The lamp of a street charging pedestal sits 1.3 to 1.4 m up, with LEDs facing down round the rim of a 108 x 250 mm board; three of these pieces, stacked, must send that light to the ground and let almost none of it shine upward directly. Each stands on the flat deck below it and carries the next piece, or the lamp's metal plate, 22 mm higher. Four M5 rods on 128 x 232 mm clamp the stack, a white cone 170 x 260 mm at its foot and 35 mm high rises from the lowest deck through the middle, and a clear lens outside leaves 241 x 341 mm, with bowed sides of 583 mm radius, ends of 170.5 mm and corners of 23 mm; 4,500 are needed a year, for sun and -25 to +40 °C.

The light has to pass down the middle and then leave sideways, so the piece is a sloping blade round an open deck. The blade falls outward at about 45°, from 191 x 291 mm at the top to 233 x 333 mm, which leaves at least 4 mm to the lens. Its lower edge stops 1 mm above the deck below. Light that gets out without touching a blade can rise by only 1 mm in about 23, or some 2.5°.

The deck is cut out to a rim 2 mm wide, which clears LEDs and cone, and keeps an ear round each rod. Under each ear a 9.5 mm spacer sets the 22 mm pitch and takes the clamping.

I mould it in white ASA, which stands sunlight and reflects what strikes the blades. Blade and deck are 2.4 mm thick. The blade's slope frees it from the tool without slides, and the spacers and their bores, 5.8 mm at the narrow end, have 0.6° of draft.

The model, in FreeCAD:

```python
"""Louvre."""

from math import hypot, radians, sqrt, tan

import FreeCAD as App
import Part
from FreeCAD import Vector

WIDTH = 375
DEPTH = 275
SIDE_R, CORNER_R, LEAST_CORNER_R = 600, 40, 10
INSIDE_R = 1.5
ROOT_R = 0.75
DRAFT = 0.6
LOUVRE_PITCH = 22
LOUVRE_H = 21
LOUVRE_INSETS = (21, 42)
LOUVRE_WALL = 2.4
LOUVRE_LEDGE = 2
ROD_PITCH = (128, 232)


def corners(pitch, at=(0, 0)):
    return [(at[0] + i * pitch[0] / 2, at[1] + k * pitch[1] / 2) for k in (-1, 1) for i in (-1, 1)]


def lean(length, draft=DRAFT):
    """How far a drafted wall of that length leans."""
    return abs(length) * tan(radians(draft))


def radius_arc(p, q, r):
    """The short arc from p to q, bulging to the right."""
    chord = q - p
    sagitta = r - sqrt(r ** 2 - (chord.Length / 2) ** 2)
    middle = (p + q) * 0.5 + Vector(chord.y, -chord.x, 0) * (sagitta / chord.Length)
    return Part.Arc(p, middle, q).toShape()


def plan(inset, z=0):
    """The pedestal's outline, set in by inset, at height z."""
    end, side, corner = WIDTH / 2 - inset, SIDE_R - inset, max(CORNER_R - inset, LEAST_CORNER_R)
    far = Vector(DEPTH / 2 - SIDE_R, 0, 0)  # centre of the side arc
    x = ((side - corner) ** 2 - (end - corner) ** 2 - far.x ** 2) / (-2 * far.x)
    centre = Vector(x, sqrt((end - corner) ** 2 - x ** 2), 0)
    a, b = far + (centre - far) * (side / (side - corner)), centre * (end / (end - corner))
    points = [(a.x, -a.y), (a.x, a.y), (b.x, b.y), (-b.x, b.y), (-a.x, a.y), (-a.x, -a.y), (-b.x, -b.y), (b.x, -b.y)]
    points = [Vector(px, py, z) for px, py in points]
    return Part.Wire([radius_arc(p, q, r) for p, q, r in zip(points, points[1:] + points[:1], (side, corner, end, corner) * 2)])


def tiers(*levels):
    """A solid through the plan at each (inset, z)."""
    return Part.makeLoft([plan(*level) for level in levels], True, True)


def pegs(points, d, root, tip):
    """Drafted round pegs, for bosses and cored holes: d across at z = tip, wider at z = root."""
    bottom, top = d / 2 + lean(tip - root), d / 2
    if tip < root:
        bottom, top = top, bottom
    return [Part.makeCone(bottom, top, abs(tip - root), Vector(x, y, min(root, tip))) for x, y in points]


def ear(x, y, width, z):
    """A round-ended strip from the rod at x, y outwards, at height z."""
    rod = Vector(x, y, 0)
    out = rod * (width / 2 / rod.Length)
    across = Vector(-out.y, out.x, 0)
    up = Vector(0, 0, z)
    sides = Part.makePolygon([rod - across + up, rod * 1.2 - across + up, rod * 1.2 + across + up, rod + across + up])
    tip = Part.Arc(rod + across + up, rod - out + up, rod - across + up).toShape()
    return Part.Face(Part.Wire(sides.Edges + [tip]))


def sharp_edges(opening):
    """Its upright edges where the flat sides of the ears meet the outline."""
    flats = [face for face in opening.Faces if type(face.Surface) is Part.Plane and abs(face.Surface.Axis.z) < 0.5]
    return [max(face.Edges, key=lambda edge: hypot(edge.CenterOfMass.x, edge.CenterOfMass.y)) for face in flats]


def edges_at(shape, *heights):
    """Its edges that lie level at one of those heights."""
    return [edge for edge in shape.Edges if any(all(abs(p.z - z) < 0.01 for p in edge.discretize(3)) for z in heights)]


def closed_louvre():
    """A sloping blade round a deck, on four spacers which stand on what is below at z = 0."""
    low, high = LOUVRE_INSETS
    edge, top, across = LOUVRE_PITCH - LOUVRE_H, LOUVRE_PITCH, LOUVRE_WALL * sqrt(2)
    louvre = tiers((low, edge), (low + 0.1, edge + 1.2), (high, top))
    louvre = louvre.makeFillet(INSIDE_R + LOUVRE_WALL, edges_at(louvre, top))
    louvre = louvre.cut(tiers((low + across - 1.2, edge), (high + across - LOUVRE_WALL, top - LOUVRE_WALL)))
    louvre = louvre.makeFillet(INSIDE_R, edges_at(louvre, top - LOUVRE_WALL))
    louvre = louvre.fuse(pegs(corners(ROD_PITCH), 9.5, top - LOUVRE_WALL, 0))
    # the full circles where the spacers meet the deck
    roots = [e for e in edges_at(louvre, top - LOUVRE_WALL) if len(e.Vertexes) == 1]
    louvre = louvre.makeFillet(ROOT_R, roots)
    return louvre.cut(pegs(corners(ROD_PITCH), 5.8, 0, top))


down = Vector(0, 0, -LOUVRE_WALL)
opening = Part.Face(plan(LOUVRE_INSETS[1] + LOUVRE_LEDGE, LOUVRE_PITCH)).extrude(down)
# an ear for each rod
opening = opening.cut([ear(x, y, 13, LOUVRE_PITCH).extrude(down) for x, y in corners(ROD_PITCH)])
opening = opening.makeFillet(INSIDE_R, sharp_edges(opening))

result = closed_louvre().cut(opening)
Part.show(result)
```
